- Left wall of the camera cage in a quadcopter's nose. It ties floor to roof and takes crash blows before the camera does.
- Datum: camera axis, x aft, y up, z outward from the wall's inner face, mm.
- The floor is at y −14.5 and the roof's underside at y 15.5. The roof's front edge slants from x −0.55 at z 0 to x 1.4 at z 5; ahead of it the wall may stand higher.
- M3 screws come from above at x 4.4 and 22.2 and from below at x −8.5, all at z 2.5. They reach 4.5 in, or 5 once soft seats under their heads are flat.
- The camera is 20 wide and lies 1.5 inside the wall. Its M2 side screws sweep x −5.8 to 3.0 and y −3.6 to 4.5, inside a soft bush that presses into this part.
- The lens looks forward and must see past the front edge.
- Outdoors; mass matters. 800 a year.

A thin wall that takes nose impacts and holds three M3 threads wants strong metal, so I mill it from 7075 aluminium, from both sides, then tap and anodise it.

The screws run in the plate's own thickness, 2.5 mm from the inner face. At 5 mm thick there is 1 mm of metal on each side of a thread. That thickness is needed only along the roof beam and at the heel, so the web between them drops to 2.9 mm. Several of the bosses' outer edges have 1.2 mm chamfers.

Threads are 5.8 mm deep in holes drilled 6.6 mm, enough for a 5 mm reach. At x 22.2 the beam is only about 4.5 mm tall, so that hole runs right through and the screw's tip may show.

A window about 16 × 14 mm surrounds the camera screws' sweep and leaves soft material round it. The front edge is bevelled 30° on the inside, out of the lens's view.

The model, in CadQuery:

```python
"""Left cage plate."""

import math
import cadquery as cq

FOOT_HEIGHT = 7.6
ARM_T = 5
MIDDLE_T = 2
STANDOFF_LENGTH = 23
Z_FLOOR = FOOT_HEIGHT
Z_MIDDLE = Z_FLOOR + ARM_T
Z_DECK = Z_MIDDLE + MIDDLE_T
Z_TOP = Z_DECK + STANDOFF_LENGTH
M3 = 3
M3_CORE = 2.5
THROUGH = 40  # a cut that clears any small piece
CAGE_SCREW_X, NOSE_SCREW_YS, CHIN_Y = 14, (-77.6, -59.8), -90.5
CAMERA_Y = -82
CAMERA_Z = Z_FLOOR + 14.5
CAGE_INNER_X, CAGE_T, CAGE_WEB_T, CAGE_R = 11.5, 5, 2.9, 1.7
CAGE_FLOOR, CAGE_ROOF = Z_FLOOR - CAMERA_Z, Z_TOP - CAMERA_Z
CAGE_HORN, CAGE_BROW, CAGE_NOSE, CAGE_CHIN, CAGE_TOE = (-2.4, 17), (-7.8, 15), (-17, -5), (-16.6, -10.2), (-12.7, CAGE_FLOOR)
CAGE_BEAM = [(9.8, 8), (23.4, 11.3), (25.3, 13.2), (25.3, CAGE_ROOF), (-1.4, CAGE_ROOF), CAGE_HORN, CAGE_BROW]
CAGE_CHEEK = [(-13.2, 3.3), (-10.4, 2.6), (-3.6, 7.6)]
CAGE_OUTLINE = [CAGE_TOE, (-2, CAGE_FLOOR), (-0.6, -9.2), (4.5, -6.7), (11.2, 2.3), (8.2, 5), *CAGE_BEAM, CAGE_CHEEK[0], (-12.6, 0.6), (-14.8, -3.4),
                CAGE_NOSE, CAGE_CHIN]
CAGE_HOLLOWS = [CAGE_OUTLINE[k] for k in (2, 5, 6, 10, 14, 15)]  # the corners that point in
CAGE_HEEL = [CAGE_CHIN, CAGE_TOE, (-3.2, CAGE_FLOOR), (-4.3, -8.9), (-9.6, -6.3)]
CAGE_WINDOW = [(-8.6, -3.4), (-0.5, -7), (3.3, -4.8), (8.6, 2.3), (0, 6.9), (-3, 6), (-6.5, 2.2)]
CAGE_CHAMFER, CAGE_BEVEL_DEPTH, CAGE_BEVEL_ANGLE = 1.2, 3.5, 30
CAGE_THREAD, CAGE_DRILLED = 5.8, 6.6
CHAMFER_TIP = 0.3  # how far a chamfer's vee reaches past the edge

CAGE_TAPS = [(NOSE_SCREW_YS[0] - CAMERA_Y, CAGE_ROOF, -1), (NOSE_SCREW_YS[1] - CAMERA_Y, CAGE_ROOF, -1), (CHIN_Y - CAMERA_Y, CAGE_FLOOR, 1)]
CAGE_TAP_Z = CAGE_SCREW_X - CAGE_INNER_X


def cage_chamfers():
    """The centre lines of the vees that chamfer the bosses. The cheek's last one stops in the metal."""
    edges = [*zip([CAGE_HORN, CAGE_BROW, *CAGE_CHEEK], [CAGE_BROW, *CAGE_CHEEK]), *[(CAGE_HEEL[k - 1], CAGE_HEEL[k]) for k in (3, 4, 0, 1)]]
    lines = []
    for a, b in edges:
        way = (cq.Vector(b) - cq.Vector(a)).normalized()
        out = cq.Vector(way.y, -way.x, 0) * CHAMFER_TIP
        lines.append((cq.Vector(a) + out - way * 2, cq.Vector(b) + out + way * (-1 if b == CAGE_CHEEK[-1] else 2)))
    return lines


def in_hollow(edge):
    center = edge.Center()
    return any(math.dist((center.x, center.y), corner) < 0.01 for corner in CAGE_HOLLOWS)


vee = CAGE_CHAMFER + CHAMFER_TIP
brow, nose = cq.Vector(CAGE_BROW), cq.Vector(CAGE_NOSE)
bevel = CAGE_BEVEL_DEPTH * math.tan(math.radians(CAGE_BEVEL_ANGLE))

plate = cq.Workplane("XY").polyline(CAGE_OUTLINE).close().extrude(CAGE_T).edges("|Z").filter(in_hollow).fillet(CAGE_R)
above_web = (
    cq.Workplane("XY", origin=(0, 0, CAGE_WEB_T))
    .polyline([(-THROUGH, -THROUGH), (THROUGH, -THROUGH), (THROUGH, CAGE_BEAM[1][1]), CAGE_BEAM[1], CAGE_BEAM[0], *CAGE_CHEEK[::-1],
               (-THROUGH, CAGE_CHEEK[0][1])])
    .close()
    .polyline(CAGE_HEEL)
    .close()
    .extrude(CAGE_T)
)
window = cq.Workplane("XY").polyline(CAGE_WINDOW).close().extrude(CAGE_T).edges("|Z").fillet(CAGE_R)
plate = plate.cut(above_web).cut(window)

for start, end in cage_chamfers():
    across = cq.Plane(start + cq.Vector(0, 0, CAGE_T), xDir=(0, 0, 1), normal=end - start)
    plate = plate.cut(cq.Workplane(across).polyline([(-vee, 0), (0, -vee), (0, vee)]).close().extrude((end - start).Length))
tip = cage_chamfers()[3][1] + cq.Vector(0, 0, CAGE_T - vee)
plate = plate.cut(cq.Workplane(obj=cq.Solid.makeCone(0, vee, vee, pnt=tip)))

# The front edge is bevelled on the inside, out of the lens's view.
across = cq.Plane(brow, xDir=(0, 0, 1), normal=nose - brow)
plate = plate.cut(
    cq.Workplane(across)
    .polyline([(0, bevel), (0, -bevel), (2 * CAGE_BEVEL_DEPTH, bevel)])
    .close()
    .extrude(2 * (nose - brow).Length, both=True)
)

for x, y, way in CAGE_TAPS:
    mouth = cq.Plane((x, y, CAGE_TAP_Z), xDir=(1, 0, 0), normal=(0, way, 0))
    plate = plate.cut(cq.Workplane(mouth).circle(M3 / 2).extrude(CAGE_THREAD))
    plate = plate.cut(cq.Workplane(mouth).circle(M3_CORE / 2).extrude(CAGE_DRILLED))

result = plate
```
